- Fixed core of a small gimbal joint: it centres a motor's stator and the bearings of a hollow shaft. Four a drone (three motors and an idler), 80,000 a year.
- Datum (mm): z 0 on the driven part's face, on the joint's axis.
- Bearings: flanged, 5 x 8 x 2, flange 0.6 thick, their outermost faces at z 1.7 and 9.6; the idler has only the first.
- Stator: bore 10.04, glued on, from z 2.8 to 5.8; its windings start 5.95 from the axis and reach z 6.6.
- Rotor cup: 22.4 across, rim at z 6.4.
- Housing ring, in three of the four joints: bore 23, end face at z 8.4, outside 25.6. The hanging joint has none: its carrier is screwed to the mounting plate, and a rubber boot is clamped round the carrier from z 7.1 to 8.3, on a diameter of 23.
- Circuit board or mounting plate against z 9: four M1.6 screws, 8.6 from the axis, every 90 degrees (a board uses only two, opposite each other); motor leads pass 8.4 from the axis, midway between two screws, in a 3 mm sleeve.
- Loads: 0.022 N m peak; in one joint, up to 0.3 kg hanging. Outdoors.

Everything in this joint is centred by one piece, so concentricity decides the process. I turn it from 6061, with stator seat, housing seat and bearing bore cut in one chucking, and anodise it.

A tube, 10 mm outside and bored to 7.99, takes the stator outside and the bearings inside, with a 1 mm wall. The bearings go in from both ends, flanges outward, and a nut on the shaft can preload them against each other.

The stator stops on a small 11.2 mm step, 1 mm high. The step holds the disc above it 0.2 mm clear of the windings and 0.4 mm clear of the cup's rim.

The disc is 22.96 mm across, which leaves 0.02 mm a side in the housing ring for retaining compound. A 24 mm flange, 0.6 mm thick, rests on the ring's end and sets the depth. In the hanging joint the boot's 1.2 mm bead grips the disc's edge instead, which is straight for 1.3 mm. The disc has 2.2 mm of metal for the M1.6 threads.

CAD program (CadQuery, mm):

```python
"""Stator carrier."""

import math
import cadquery as cq

BOND_GAP = 0.02  # a side, for retaining compound
SEAT_D = 23
RING_D = 25.6
RING_TO = 8.4
CARRIER_BACK, CARRIER_SCREW_R, CARRIER_LEAD_R, GIMBAL_BEARING_D = 9, 8.6, 8.4, 7.99


def turned(*profile):
    """A piece revolved about Z from its profile of (radius, z)."""
    return cq.Workplane("XZ").polyline(profile).close().revolve(360, (0, 0, 0), (0, 1, 0))


CARRIER_OUTSIDE = [(4.7, 2.3), (5, 2.6), (5, 5.8), (5.6, 5.8), (5.6, 6.8), (SEAT_D / 2 - 0.32, 6.8), (SEAT_D / 2 - BOND_GAP, 7.1), (SEAT_D / 2 - BOND_GAP, RING_TO), (RING_D / 2 - 0.8, RING_TO), (RING_D / 2 - 0.8, CARRIER_BACK)]


def carrier_screws():
    return [(CARRIER_SCREW_R * math.cos(math.radians(a)), CARRIER_SCREW_R * math.sin(math.radians(a))) for a in (45, 225, 135, 315)]


carrier = turned(*CARRIER_OUTSIDE, (GIMBAL_BEARING_D / 2, CARRIER_BACK), (GIMBAL_BEARING_D / 2, CARRIER_OUTSIDE[0][1]))
openings = (
    cq.Workplane("XY", origin=(0, 0, CARRIER_BACK))
    .pushPoints(carrier_screws())
    .circle(0.8)
    .pushPoints([(-CARRIER_LEAD_R, 0)])
    .circle(1.5)
    .extrude(-3)
)

result = carrier.cut(openings)
```
